Spacer wanted for the fork of a lifting arm. Two 15 mm steel plates stand with their inner faces 220 mm apart, and three of these spacers hold them at that distance and make them stiff sideways.

Each plate has a 9 mm hole at each spacer. An M8 x 30 screw, class 12.9, comes through it from outside and may pull with up to 28 kN. The plates are S355 and must not be dented.

One of the three sits midway between two moving bars. The gap between the bars shrinks to 57 mm at the end of their travel, and they must never touch it. Three per machine, 180 a year.

The screw's pull decides the diameter. A 20 mm rod with 1 mm chamfers meets the plate on a ring from 9 to 18 mm, about 190 mm². At 28 kN that is 147 MPa, safe for S355. A 14 mm rod would leave 50 mm² and press with over 500 MPa. In the narrowest gap, 20 mm still leaves 18 mm to each bar.

The rod is turned from C45 bar and faced at both ends to 220 mm, since its length sets the fork's width. Each end has an M8 thread 20 mm deep. The screw enters 15 mm, so it clamps before it reaches the bottom.

The part in CadQuery (millimetres):

```python
"""Cheek tie rod."""

import cadquery as cq

THREAD_PITCH = {4: 0.7, 5: 0.8, 6: 1, 8: 1.25, 10: 1.5, 12: 1.75, 16: 2, 20: 2.5, 24: 3}
LEAD_IN = 0.5

CHEEK_Y = 110
TIE_ROD_D = 20
PIN_THREAD = 20

screw = 8
pitch = THREAD_PITCH[screw]

shaft = (
    cq.Workplane("XY")
    .circle(TIE_ROD_D / 2)
    .extrude(CHEEK_Y, both=True)
    .faces("<Z or >Z")
    .edges()
    .chamfer(2 * LEAD_IN)
)

# A blind thread has its tap drill three pitches deeper.
for end in ("<Z", ">Z"):
    shaft = shaft.faces(end).workplane(origin=(0, 0, 0)).hole(screw, PIN_THREAD)
    shaft = shaft.faces(end).workplane(origin=(0, 0, 0)).hole(screw - pitch, PIN_THREAD + 3 * pitch)

result = shaft
```
